A robot's supply plug needs a guard at the back of the base, where people and trolleys pass. It is fitted last, over leads that are already connected.

- Mounting plate: upright, 170 × 126 mm, with four M4 threads at ±70.5 across and ±48 up from its centre. Stay within its outline.
- Plug ears and screws: within ±70 across, 7 mm proud of the plate.
- Cable cleats: 104 wide, centred 24.5 below the middle; their screw heads stand 20 mm proud. They take all cable pull.
- Six Ø8 leads leave straight down, 17 mm apart, their centres 8 mm off the plate.
- A rubber insert, 108 wide at the plate and narrowing 4° a side, seals round the leads. Its groove for the guard's edge runs from 40 to 37 below centre. Its foot is 114 wide.
- Indoor dust and knocks. Quantity: 1,000 a year.

ABS, injection moulded, gives the box, foot and screw bosses in one shot. It must be a self-extinguishing grade, UL 94 V-0, since 220 V cores run under the hood without their jackets.

The box is 156 × 80 mm and 26 deep with 2.5 mm walls. That leaves 23.5 mm inside, 3.5 above the cleat screws. A flat 158 × 108 mm foot spreads it on the plate.

The lower wall is open from the plate up to the roof, so the hood slides on over connected leads. The notch is 108 mm wide and its sides lean 4°. The mould halves can then shut on each other along those edges without scraping. Near the foot it widens to 115 mm for the insert's foot.

Four Ø10 bosses, 3.5 mm high, have straight Ø6 holes for pressed-in brass sleeves. The sleeves take the M4 clamp load, which would make bare ABS creep.

CAD program (FreeCAD, mm):

```python
"""Connector hood. The origin is the centre of the plate's face; as mounted, +Y is up and +Z points away from the plate."""

import math

import FreeCAD as App
import Part
from FreeCAD import Vector

DRAFT = 1
LEAD_IN = 0.5
WALL = 2.5  # of the mouldings
ROOT = WALL / 2  # the least radius of their inside corners
LIMITER = {3: (3.2, 5, 7), 4: (4.3, 6, 8)}


def corners(width, height):
    return [(u * width / 2, v * height / 2) for u, v in ((1, 1), (-1, 1), (-1, -1), (1, -1))]


def panel(u0, u1, v0, v1, radius=0, z=0):
    """A rectangle's outline at height z, with its corners rounded if there is a radius."""
    if not radius:
        return Part.makePolygon([Vector(u, v, z) for u, v in ((u0, v0), (u1, v0), (u1, v1), (u0, v1), (u0, v0))])
    centres = (
        (u1 - radius, v1 - radius),
        (u0 + radius, v1 - radius),
        (u0 + radius, v0 + radius),
        (u1 - radius, v0 + radius),
    )
    arcs = [
        Part.makeCircle(radius, Vector(u, v, z), Vector(0, 0, 1), 90 * i, 90 * i + 90)
        for i, (u, v) in enumerate(centres)
    ]
    edges = []
    for arc, after in zip(arcs, arcs[1:] + arcs[:1]):
        edges += [arc, Part.makeLine(arc.valueAt(arc.LastParameter), after.valueAt(after.FirstParameter))]
    return Part.Wire(edges)


def drafted(u0, u1, v0, v1, depth, draft, radius=0):
    """A block on z = 0 that narrows upward by the draft on all its sides."""
    by = depth * math.tan(math.radians(draft))
    bottom = panel(u0, u1, v0, v1, radius)
    top = panel(u0 + by, u1 - by, v0 + by, v1 - by, radius - by if radius else 0, depth)
    return Part.makeLoft([bottom, top], True, True)


HOOD_FLANGE = (158, 108)
HOOD_BOX = (158, 80, 26)
HOOD_NOTCH, HOOD_INSERT = 108, (10, 3)  # the insert's length, and its lip behind the wall
NOTCH_LEAN = 4  # degrees: the mould's halves shut on each other along the notch's edges
HOOD_SPOTS = corners(141, 96)
SHOULDER_D = 176
SHELL_CORNER = 4.5
HOOD_GRIP = 3.5
HOOD_BOSS = 10


def span(size):
    """A rectangle's limits about its middle."""
    return -size[0] / 2, size[0] / 2, -size[1] / 2, size[1] / 2


def shell_outside(size, radius, depth, edge):
    outside = drafted(*span(size), depth, DRAFT, radius)
    return outside.makeFillet(edge, [e for e in outside.Edges if abs(e.CenterOfMass.z - depth) < 1e-4])


def shell_inside(size, radius, depth, edge):
    """The room under a plain shell."""
    return shell_outside(size, radius, depth - WALL, max(edge - WALL, ROOT))


def limiter_pins(spots, screw, ear):
    """The seats of a moulding's limiters. They grip, and so have no draft."""
    return [Part.makeCylinder(LIMITER[screw][1] / 2, ear, Vector(x, y, 0)) for x, y in spots]


def deep_shell(size, radius, depth, edge):
    """Outside and inside of a deep cover."""
    room = (size[0] - 2 * WALL, size[1] - 2 * WALL)
    return shell_outside(size, radius, depth, edge), shell_inside(room, radius - WALL, depth, edge)


def footed(shell, flange):
    """A shell on a flat foot. The radius between them ends with the foot."""
    outside = shell.fuse(Part.makeCylinder(SHOULDER_D, WALL)).removeSplitter()
    # the shell's edges on the foot, without the foot's rim
    root = [e for e in outside.Edges if abs(e.CenterOfMass.z - WALL) < 1e-4 and e.Length < SHOULDER_D]
    return outside.makeFillet(ROOT, root).common(flange)


def hood_notch():
    """The way out for the cabinet's leads, in the hood's underside. It is wider in the flange, for the insert's foot."""
    half, wide, low = HOOD_NOTCH / 2, HOOD_NOTCH / 2 + HOOD_INSERT[1] + LEAD_IN, -HOOD_FLANGE[1] / 2 - 2 * WALL
    return [
        drafted(-half, half, low, 0, HOOD_BOX[2] - WALL, NOTCH_LEAN),
        drafted(-wide, wide, low, LEAD_IN - HOOD_BOX[1] / 2, WALL + 2 * ROOT, NOTCH_LEAN),
    ]


def hood():
    """It guards the cabinet's plug, and goes on over its leads."""
    width, height, depth = HOOD_BOX
    shell, inside = deep_shell((width - 2, height), SHELL_CORNER, depth, 3)
    flange = Part.Face(panel(*span(HOOD_FLANGE), 3)).extrude(Vector(0, 0, depth + 1))
    boss_top = HOOD_BOSS / 2 - HOOD_GRIP * math.tan(math.radians(DRAFT))
    bosses = [Part.makeCone(HOOD_BOSS / 2, boss_top, HOOD_GRIP, Vector(x, y, 0)) for x, y in HOOD_SPOTS]
    outside = footed(shell, flange).fuse(bosses).removeSplitter()
    return outside.cut([inside] + hood_notch() + limiter_pins(HOOD_SPOTS, 4, HOOD_GRIP)).removeSplitter()


result = hood()
Part.show(result)
```
